Beside a rail track runs a sheet-metal trough with a cable chain in it. At one pedestal of the track the trough needs a support that doesn't stand on the floor.

- Datum: the trough's middle, at its underside.
- The pedestal's foot plate is 20 mm thick and 260 mm long along the track. Its edge lies 198 mm from the datum toward the track, and its top 10 mm above the datum. It is bolted down on the head plate of a stand, which has the same outline and must stay free to be unbolted.
- The trough is 235 mm wide over its walls. Two blocks, each 40 mm wide and held by an M8 bolt from above, grip the walls from outside. Their bolts stand at ±137.5 mm.
- Load: 200 N downward at the datum.
- The support must not sag by more than 1 mm there.
- Two on each machine, 12 a year, indoors.

A cantilever from the foot plate's edge is enough: one S355 flat, 36 x 12 mm, sawn to 360 mm and butted against the plate with a weld.

The load acts 198 mm out, which makes 40 Nm at the weld. On a 36 x 12 section that is 46 MPa, and the bar sags about 0.5 mm at the trough's middle.

Its top lies at the trough's underside, so the sheet rests on it directly. The bar then overlaps the foot plate's edge by 10 of its 12 mm. The other 2 mm stand against the stand's head plate, so the weld runs along the bar's top and up both sides of the overlap, and not underneath. A fillet with a 4 mm throat along the top alone, 36 mm long and 10 mm above the foot plate's lower edge, takes 4 kN, which is 28 MPa.

Two holes, tapped M8 for the clamp bolts, stand at ±137.5 mm. With 12 mm of thickness the M8 thread has one and a half diameters. The outer block ends 157.5 mm beyond the trough's middle, and the bar at 162 mm. A bar of 460 mm would run on to 262 mm; its last 104 mm would carry nothing and stick out at knee height, half a metre above the floor.

The part in CadQuery (millimetres):

```python
"""Long strut. Reaches out from the pedestal's foot plate, with +x away from the track.

The origin lies under the trough's middle on the bar's underside, 12 mm below the brief's datum.
"""

import cadquery as cq

PLATE = 20
INNER_RAIL = 835
OUTER_RAIL = 965
TRACK_X = (INNER_RAIL + OUTER_RAIL) / 2
PEDESTAL_PLATE = (260, 260, PLATE)
CHAIN_W = 226
UPPER_CHAIN_X = 1228
TROUGH_W = CHAIN_W + 5
TROUGH_T = 2
STRUT = (350, 50, 12)
TROUGH_CLAMP = (40, 35, 10)
CLAMP_X = (TROUGH_W + TROUGH_CLAMP[0]) / 2 + TROUGH_T
LONG_STRUT = (360, 36, STRUT[2])  # ends just past the outer clamp block
SIDES = (-1, 1)

strut = (
    cq.Workplane("XY")
    .box(*LONG_STRUT, centered=(True, True, False))
    .translate((TRACK_X + (PEDESTAL_PLATE[0] + LONG_STRUT[0]) / 2 - UPPER_CHAIN_X, 0, 0))
    .faces(">Z")
    .workplane(origin=(0, 0, 0))
    .pushPoints([(s * CLAMP_X, 0) for s in SIDES])
    .hole(8)
)

result = strut
```
